The front of a 3.2 kg robot vacuum rolls on a small swivelling caster. This part carries its roller and turns freely in the chassis. Datum: the swivel axis at belly level, 11 mm above the floor.
- Chassis well: 46 mm across, with a flat roof 21 mm above the belly.
- Swivel stem: steel, 4 mm, fixed in that roof. Its 7 mm head is 1.1 mm high and supports the part from 15.1 mm above the belly.
- Roller: a barrel 25 mm in diameter and 18 mm wide, on a knurled pin 2 x 24 mm. The pin lies 1.6 mm above the belly and 7 mm behind the swivel axis.
- Load: up to 16 N, half the robot's weight.
- Keep at least 6 mm from the floor. Hair and grit are usual, and no grease is allowed.
- 50,000 a year.

With no grease, the cup must slide dry on both the stem and the roof of the well, so it is moulded in acetal.

Its outside is a dome 44.2 mm across, 0.9 mm clear of the well all round. Beside the roller's pocket it bulges 2.8 mm below the belly and leaves about 8 mm to the floor. The smooth dome also hides most of the well from hair.

A boss 8.4 mm across on top takes the thrust. The load stands 7 mm off the swivel axis, outside the boss, so the cup tips by about 1° until the stem's head catches it on the far side. The boss's edge then bears 16 x (7 + 3.5) / (4.2 + 3.5) = 22 N. A new edge wears first; once it bears on a quarter of the ring of about 42 mm², that is about 2 MPa, which acetal stands at such slow turning. The stem runs in a 4.15 mm hole.

The roller's pocket leaves 0.7 mm round the roller and 0.5 mm at each end. It must be no shallower, because the roller turns only 0.5 mm under the stem's head.

The axle hole is 1.98 mm, a press fit for the pin, and opens to 3 mm on the side where the pin enters. One stepped core pin on a slide forms both diameters. Most of the dome is a 1.8 mm shell, which cools evenly. Where it merges with the pocket's wall, above all at the corners behind the roller, it reaches about 3 mm; a slight sink mark there does no harm.

The part in build123d (millimetres):

```python
"""Caster cup. The origin is on the swivel axis at belly level; z runs toward the floor, and the roller trails toward -y."""

import math
from build123d import *

THIN = 1.8
DRAFT = 0.6
COVE = 1  # inside corners between walls
RIB_COVE = 0.6  # at the roots of ribs and bosses
PIN_D = 2
PIN_SEAT = PIN_D - 0.02
CASTER_WELL_D = 46
CASTER_FLOOR_Z = -21
TRAIL = 7
CASTER_ROLLER_D = 25
CASTER_ROLLER_W = 18
CASTER_AXLE_Z = -1.6
CASTER_POCKET_Z = -15.2
STEM_D = 4


def rect(x0, x1, y0, y1, radius=0):
    with BuildSketch() as sketch:
        with Locations(((x0 + x1) / 2, (y0 + y1) / 2)):
            Rectangle(abs(x1 - x0), abs(y1 - y0))
        if radius:
            fillet(sketch.vertices(), radius)
    return sketch.sketch


def centred(width, height, radius=0, at=(0, 0)):
    return rect(at[0] - width / 2, at[0] + width / 2, at[1] - height / 2, at[1] + height / 2, radius)


def discs(d, *points):
    with BuildSketch() as sketch:
        with Locations(*(points or [(0, 0)])):
            Circle(d / 2)
    return sketch.sketch


def arc_outline(*steps):
    """A closed outline through points; a step of three numbers is reached by an arc of that radius."""
    with BuildSketch() as sketch:
        with BuildLine():
            for a, b in zip(steps, [*steps[1:], steps[0]]):
                RadiusArc(a[:2], b[:2], b[2]) if len(b) == 3 else Line(a[:2], b)
        make_face()
    return sketch.sketch


def drafted(sketch, z0, z1, draft=DRAFT, at=None):
    """The sketch drawn from z0 to z1, narrowing on its way; it has its own size at z0, or at the height given."""
    neutral = Plane((0, 0, z0 if at is None else at), z_dir=(0, 0, z1 - z0))
    prisms = [Solid.extrude(face.moved(Pos(0, 0, z0)), (0, 0, z1 - z0)) for face in sketch.faces()]
    return [prism.draft([f for f in prism.faces() if abs(f.normal_at().Z) < 0.5], neutral, draft) if draft else prism for prism in prisms]


def pad(sketch, z0, z1, draft=DRAFT, at=None, on=Location(), mode=Mode.ADD):
    add([on * solid for solid in drafted(sketch, z0, z1, draft, at)], mode=mode)


def pocket(sketch, z0, z1, draft=DRAFT, at=None, on=Location()):
    pad(sketch, z0, z1, draft, at, on, Mode.SUBTRACT)


def rooted(sketch, z0, z1, draft=DRAFT, at=None, radius=RIB_COVE, floor=None):
    """Like drafted, with the foot flared into the floor at z0, as far as that floor reaches."""
    [ground] = drafted(centred(600, 600), z0, z0 + math.copysign(1, z0 - z1), 0)
    walls = []
    for wall in drafted(sketch, z0, z1, draft, at):
        stood = wall.fuse(ground)
        flared = stood.fillet(radius, corners(stood).filter_by(level(z0))).cut(ground)
        walls += flared.intersect(Compound(drafted(floor, z0, z1, 0))).solids() + [wall] if floor else flared.solids()
    return walls


def cored(sketch, z0, z1, draft=DRAFT, at=None, radius=COVE):
    """Like drafted, with the rim at z1 rounded: it leaves a pocket with a coved floor."""
    return [core.fillet(radius, core.edges().filter_by(level(z1))) for core in drafted(sketch, z0, z1, draft, at)]


def holes(d, points, z0, z1, on=Location()):
    pocket(discs(d, *points), z0, z1, 0, on=on)


def corners(part, hollow=True):
    """The edges at which two faces meet in an inside corner, or in an outside one."""
    met, found = {}, ShapeList()
    for face in part.faces():
        for edge in face.edges():
            other = met.setdefault(edge, face)
            if other is not face:
                a, b = face.normal_at(edge @ 0.5), other.normal_at(edge @ 0.5)
                if a.dot(b) < 0.9 and (a.cross(b).dot(edge % 0.5) < 0) == hollow:
                    found.append(edge)
    return found


def level(*heights):
    """Picks the edges that lie at one of these heights."""
    return lambda edge: any(all(abs((edge @ along).Z - z) < 0.001 for along in (0, 0.5, 1)) for z in heights)


def turned(*steps, mode=Mode.ADD):
    revolve(Plane.XZ * arc_outline(*steps), Axis.Z, mode=mode)


ALONG_X = Plane.YZ.location  # sketches in y and z


def caster_pocket(grow=0):
    reach = CASTER_ROLLER_W / 2 + 0.5 + grow
    return discs(CASTER_ROLLER_D + 1.4 + 2 * grow, (0, -TRAIL)) & rect(-reach, reach, -30, 30)


def caster_dome(sink):
    radius, foot = CASTER_WELL_D / 2 - 0.9 - sink, CASTER_FLOOR_Z + 1.5
    return (0, 3.6 - sink), (13.5, 1.9 - sink), (radius - 0.15, -7.5, 9.6 - sink), (radius, foot), (0, foot)


with BuildPart() as room:
    turned(*caster_dome(THIN))
    add(rooted(caster_pocket(1.6), 2, CASTER_POCKET_Z - THIN, at=4, radius=4), mode=Mode.SUBTRACT)
with BuildPart() as cup:
    turned(*caster_dome(0))
    add(room.part, mode=Mode.SUBTRACT)
    pad(discs(STEM_D + 4.4), CASTER_POCKET_Z - THIN, CASTER_FLOOR_Z + 0.05)
    add(cored(caster_pocket(), 4, CASTER_POCKET_Z, at=CASTER_AXLE_Z), mode=Mode.SUBTRACT)
    holes(STEM_D + 0.15, [(0, 0)], CASTER_POCKET_Z, CASTER_FLOOR_Z)
    holes(PIN_SEAT, [(-TRAIL, CASTER_AXLE_Z)], -12, 12, on=ALONG_X)
    holes(PIN_D + 1, [(-TRAIL, CASTER_AXLE_Z)], -25, -11.5, on=ALONG_X)

result = cup.part
```
